Two rails, one on each side, form the frame of a short belt conveyor. At 200 conveyors that makes 400 rails a year.

Datum: mid-length, the underside and the outer face.

- Roller axles end inside the rail, held by M8 screws from outside, at ±694.5 mm and 45 high. Each must shift ±12 mm lengthwise.
- End plates, 5 mm thick, close both ends, 1,445 mm apart overall, and must not slip outward.
- Guide posts (M6) at ±90 and ±510, and a sensor (M5) at −604.5 and −560.5, stand on top, 60 high and 16 in.
- A chain guard (M4) sits outside at 567.5 and 637.5, 20 high.
- Legs, 50 mm square, are welded below at −612.5 and 517.5.
- The belt's bed is welded on 30 mm in.
- Load: 220 N at mid-span. Hands touch the edges.

A channel open to the inside gives the axles an upright web, the posts a flat top and the legs a flat foot. I laser cut it from 3 mm S235 and fold it to 60 × 30 mm. Between legs 1,130 mm apart, 220 N makes 62 N m, about 10 MPa.

The axle slots are 33 × 9 mm, which gives the M8 screws their 24 mm of travel. At each end the flanges stop 5 mm short, and a 44 mm tongue of the web runs on beside the end plate to keep it from slipping outward.

The slots match end for end, and every rail gets the holes for sensor and guard. So one piece turned round serves both sides, with a few holes unused. The threads are clinch nuts, since the sheet is too thin to tap well; their holes are drilled after folding. The edges of outline and slots are broken by 0.3 mm, down to the short ones at the rail's ends: a break on edges longer than 10 mm alone would leave the tongues' 5 mm edges and 3 mm corners sharp, which hands can reach. The round holes' rims stay sharp for their clinch nuts. Four holes stay open on the side without sensor and guard; on that side's rails their rims are broken by 0.3 mm by hand, before welding. The model serves both sides, and so shows them sharp.

The model, in FreeCAD:

```python
"""Conveyor rail. x runs from mid-length, y up from the floor, with the rail's underside at 480, and z inward from the outer face."""

import math
import FreeCAD as App
import Part
from FreeCAD import Vector

CLEAR = {2.5: 2.9, 3: 3.4, 4: 4.5, 5: 5.5, 6: 6.6, 8: 9, 10: 11, 12: 13.5}
CLINCH = {4: (5.4, 7.9, 2), 5: (6.4, 8.7, 2), 6: (8.7, 11, 4)}  # a clinch nut's shank, body and height
EDGE_BREAK = 0.3  # cut edges that a hand meets on pieces that aren't tumbled are dressed so far
BELT_X = (1520, 2965)
BELT_Z = 552
BELT_T = 2
FRAME_HALF = 230
CHANNEL, CHANNEL_T, CHANNEL_Z, ROLLER_INSET = (60, 30), 3, 480, 28
TAKE_UP = 24
END_PLATE_T = 5
ROLLER_R = 25
GUIDE_POST_X = (90, 510)
GUARD_SCREW_X = (2810, 2880)
EYE_X = 1660
ROLLER_Z = BELT_Z - BELT_T - ROLLER_R
BELT_MID = sum(BELT_X) / 2
GUIDE_Y = FRAME_HALF - CHANNEL[1] / 2 - 1
X, Y, Z = Vector(1, 0, 0), Vector(0, 1, 0), Vector(0, 0, 1)
BEND_R = 4  # inside the bends

RAIL_HALF = (BELT_X[1] - BELT_X[0]) / 2
RAIL_TOP = CHANNEL_Z + CHANNEL[0]
GUARD_SCREW_Z, EYE_SCREW_X = CHANNEL_Z + 20, (EYE_X - 22, EYE_X + 22)
FLANGE_HALF, POSTS_X = RAIL_HALF - END_PLATE_T, [s * x for s in (-1, 1) for x in GUIDE_POST_X]


def bore(at, along, d):
    """A drilled hole through the sheet."""
    return Part.makeCylinder(d / 2, CHANNEL_T + 2, at - along, along)


def window(x, y, width, height, r):
    """A window through the web, with rounded corners."""
    dx, dy = width / 2 - r, height / 2 - r
    centres = [(x + dx, y + dy), (x - dx, y + dy), (x - dx, y - dy), (x + dx, y - dy)]
    arcs = [Part.makeCircle(r, Vector(cx, cy, -1), Z, 90 * i, 90 * i + 90) for i, (cx, cy) in enumerate(centres)]
    edges = []
    for arc, following in zip(arcs, arcs[1:] + arcs[:1]):
        edges += [arc, Part.makeLine(arc.Vertexes[-1].Point, following.Vertexes[0].Point)]
    return Part.Face(Part.Wire(edges)).extrude(Z * (CHANNEL_T + 2))


def folded_channel():
    """The web and its two flanges, as long as the flanges."""
    outer, tip, t = BEND_R + CHANNEL_T, CHANNEL[1], CHANNEL_T
    low, high = CHANNEL_Z + outer, RAIL_TOP - outer

    def at(y, z):
        return Vector(-FLANGE_HALF, y, z)

    def line(a, b):
        return Part.makeLine(at(*a), at(*b))

    def bend(y, r, side):
        m = r * math.sqrt(0.5)
        return Part.Arc(at(y + side * r, outer), at(y + side * m, outer - m), at(y, outer - r)).toShape()

    section = Part.Wire([
        line((CHANNEL_Z, tip), (CHANNEL_Z, outer)),
        bend(low, outer, -1),
        line((low, 0), (high, 0)),
        bend(high, outer, 1),
        line((RAIL_TOP, outer), (RAIL_TOP, tip)),
        line((RAIL_TOP, tip), (RAIL_TOP - t, tip)),
        line((RAIL_TOP - t, tip), (RAIL_TOP - t, outer)),
        bend(high, BEND_R, 1),
        line((high, t), (low, t)),
        bend(low, BEND_R, -1),
        line((CHANNEL_Z + t, outer), (CHANNEL_Z + t, tip)),
        line((CHANNEL_Z + t, tip), (CHANNEL_Z, tip)),
    ])
    return Part.Face(section).extrude(X * (2 * FLANGE_HALF))


def conveyor_rail_sheet():
    """Its slots and tongues are alike at both ends, so that one piece serves both sides. The axles slide in its slots, and a tongue of the web keys each end plate."""
    slots = [window(s * (RAIL_HALF - ROLLER_INSET), ROLLER_Z, CLEAR[8] + TAKE_UP, CLEAR[8], CLEAR[8] / 2 - 0.01) for s in (-1, 1)]
    top = [bore(Vector(x, RAIL_TOP, FRAME_HALF - GUIDE_Y), -Y, CLINCH[d][0])
           for d, xs in ((6, POSTS_X), (5, [x - BELT_MID for x in EYE_SCREW_X])) for x in xs]
    guard = [bore(Vector(x - BELT_MID, GUARD_SCREW_Z, 0), Z, CLINCH[4][0]) for x in GUARD_SCREW_X]
    tongues = Part.makeBox(2 * RAIL_HALF, CHANNEL[0] - 16, CHANNEL_T, Vector(-RAIL_HALF, CHANNEL_Z + 8, 0))
    return folded_channel().fuse(tongues).removeSplitter().cut(slots + top + guard)


part = conveyor_rail_sheet()
longer_than = 10


def at_end(edge):
    """On a tongue or a flange's tip, where the short edges are broken too; the tongues' inner corners need no break."""
    middle = edge.CenterOfMass
    return abs(middle.x) > FLANGE_HALF + 1 or middle.z > CHANNEL[1] - 1


def is_long(edge):
    """Long and open, but not a line where a bend runs into a flat."""
    return len(edge.Vertexes) == 2 and longer_than < edge.Length < 2 * FLANGE_HALF - 1


# The round holes' rims stay sharp for clinch nuts; the four that stay open on one side are broken by hand.
result = part.makeChamfer(EDGE_BREAK, [e for e in part.Edges if is_long(e) or at_end(e)])
Part.show(result)
```
